Two places on a rehabilitation machine are locked by bought index plungers of the same size, and one part has to hold them in both. We need 120 a year.

The plunger has an M16 x 1.5 thread, 26 mm long under its hexagon, and an 8 mm pin that stands 8 mm beyond the thread and draws back flush with it.

Distances are from the part's inner end, along the pin:
- First place: the end sits on a square steel sleeve with a 2 mm wall, centred over a 17 mm hole that lets the plunger's thread through. The pin must pass right through a 4 mm wall that begins at 5 mm, and clear it when drawn.
- Second place: the part lies on a flat steel arm, with the pin's axis 16 mm above it. The pin must enter a moving 12 mm plate that begins at 4 mm by at least 5 mm, and clear it when drawn.
- Side load on the pin: 0.6 kN. Indoors.

Length is what matters here. Thread and pin together reach 34 mm below the hexagon. With a 24 mm boss the pin stands out 10 mm: it passes the 4 mm wall by 1 mm and enters the moving plate by 6 mm. Drawn, its tip stays 2 mm out, which clears the wall by 3 mm and the plate by 2 mm. A 28 mm boss would leave only 1 mm of pin in the wall.

The diameter is 32 mm. Lying on the arm, the boss then carries the pin exactly 16 mm above it, and 8 mm of steel remains round the thread.

It is sawn from round S235 bar, which welds readily to both neighbours. The M16 x 1.5 thread runs right through and is tapped after welding, because the heat would pull a finished thread out of shape. Both places use the same piece, so there is one drawing and one batch.

The model, in OpenSCAD:

```openscad
// Plunger boss.

$fn = 96;

boss_d = 32;
boss_long = 24;
bore_d = 16;  // M16 x 1.5
eps = 0.01;

difference() {
    cylinder(d = boss_d, h = boss_long);
    translate([0, 0, -eps])
        cylinder(d = bore_d, h = boss_long + 2 * eps);
}
```
